At the tip of a fixed hollow spindle a turret needs a muzzle lamp, and the same piece must keep the spinning sleeve from sliding off. Stations run forward from the front face of the sleeve's bearing.

- Spindle: 17 mm across, bore 12 mm, ends at 7. A groove 16 mm across and 3.5 mm wide is centred on station 4.
- Bearing: the inner ring is 19.9 mm across; all outside it turns.
- Turning shroud: ends at station 0 inside a diameter of 30.5 mm, and has an opening of 34 mm at the front. A 3.4 mm hole in it gives access at station 4.
- Barrel: 9.5 mm across, ends at 15, must be steadied.
- Lamp board: 28 mm across, bore 15, 1 mm thick, with 2 mm of lamps. Lens: 29.5 mm, bore 15, 2 mm thick. The lead comes up between barrel and spindle.
- The sleeve weighs under 0.1 kg.
- 400 a year.

One nylon print does four jobs here: stop, barrel guide, lamp seat and lens seat. Turned, it would need several set-ups and a cut for the lead.

A 17.2 mm socket slides over the spindle. Its rear rim is 19.8 mm across and bears only on the bearing's inner ring; a 45° bevel leads from it out to 21 mm, and from there the rest stands 0.6 mm back from the turning parts. An M3 set screw in a brass insert enters the spindle's groove at station 4. The groove is wider than the screw, so the housing is pushed up to the bearing first and then locked.

The front is stepped: 28.4 mm for the board, 29.8 mm for the lens, with 2 mm between them for the lamps. A 14.6 mm tube passes through both. Behind and inside it a 9.7 mm bore steadies the barrel, and ahead of the barrel the tube flares, so a bead leaves freely. A slot 6 mm wide brings the lead from the spindle to the board. Outside, 32.5 mm with twelve flats at the front clears the shroud by at least 0.75 mm.

The model, in CadQuery:

```python
"""Lamp housing. Pushed up to the front bearing and set-screwed, it keeps the sleeve on the spindle, steadies the inner barrel and holds the lamp ring and lens.
Stations count along z, which points forward; the bearing's front face, the brief's station 0, is at z = 94."""

import math

import cadquery as cq

SPIN = 20
SHEET = 2
INSERT_D = 4
INSERT_L = 4
BEARING_BORE = 17
BEARING_W = 5
INNER_LIP = 19.5
BEARING_FRONT = 89
SPINDLE_END = 101
SHROUD_HOLES = [98 + 6.5 * k for k in range(3)]
LAMP_LEAD_R = 9
LAMP_INSERT_R = 15.5
LAMP_D = 32.5
LAMP_FLOOR = 106.5
LAMP_END = 111.5
LAMP_BOARD = 28
LENS_D = 29.5
LENS_BORE = 15
LAMP_FLATS, LAMP_FACETS = 31.6, 12
BARREL_D = 9.5
BARREL_END = 109


def radial(s, angle, r):
    """A workplane on a barrel at station s whose z points outward."""
    x, y = math.cos(math.radians(angle)), math.sin(math.radians(angle))
    return cq.Workplane(cq.Plane(origin=(r * x, r * y, s), xDir=(0, 0, 1), normal=(x, y, 0)))


def spin_profile(points):
    """Revolves a half section, given as (diameter, z), about z."""
    half = cq.Workplane("XZ").polyline([(d / 2, z) for d, z in points]).close()
    return half.revolve(360, (0, 0, 0), (0, 1, 0))


s0, socket, tube = BEARING_FRONT + BEARING_W, BEARING_BORE + 0.2, LENS_BORE - 0.4
lamp = spin_profile([(socket, s0), (INNER_LIP + 0.3, s0), (INNER_LIP + 1.5, s0 + 0.6), (LAMP_D, s0 + 0.6), (LAMP_D, LAMP_END), (LENS_D + 0.3, LAMP_END),
                     (LENS_D + 0.3, LAMP_END - SHEET), (LAMP_BOARD + 0.4, LAMP_END - SHEET), (LAMP_BOARD + 0.4, LAMP_FLOOR), (tube, LAMP_FLOOR),
                     (tube, LAMP_END), (tube - 1.8, LAMP_END), (BARREL_D + 0.2, BARREL_END), (BARREL_D + 0.2, SPINDLE_END + 0.5),
                     (socket, SPINDLE_END + 0.5)])

flats = (
    cq.Workplane("XY", origin=(0, 0, LAMP_FLOOR))
    .circle(LAMP_D)
    .polygon(LAMP_FACETS, LAMP_FLATS / math.cos(math.pi / LAMP_FACETS))
    .extrude(LAMP_END - LAMP_FLOOR)
)
screw = radial(SHROUD_HOLES[0], SPIN, 0).circle(1.6).extrude(LAMP_INSERT_R)
pocket = radial(SHROUD_HOLES[0], SPIN, LAMP_INSERT_R - INSERT_L).circle(INSERT_D / 2).extrude(INSERT_L + 1)
lead = (
    cq.Workplane("XY", origin=(0, 1.5 - LAMP_LEAD_R, LAMP_FLOOR))
    .rect(6, 7)
    .extrude(-(LAMP_FLOOR - SPINDLE_END + 1))
)  # way for the lead

result = lamp.cut(flats).cut(screw).cut(pocket).cut(lead)
```
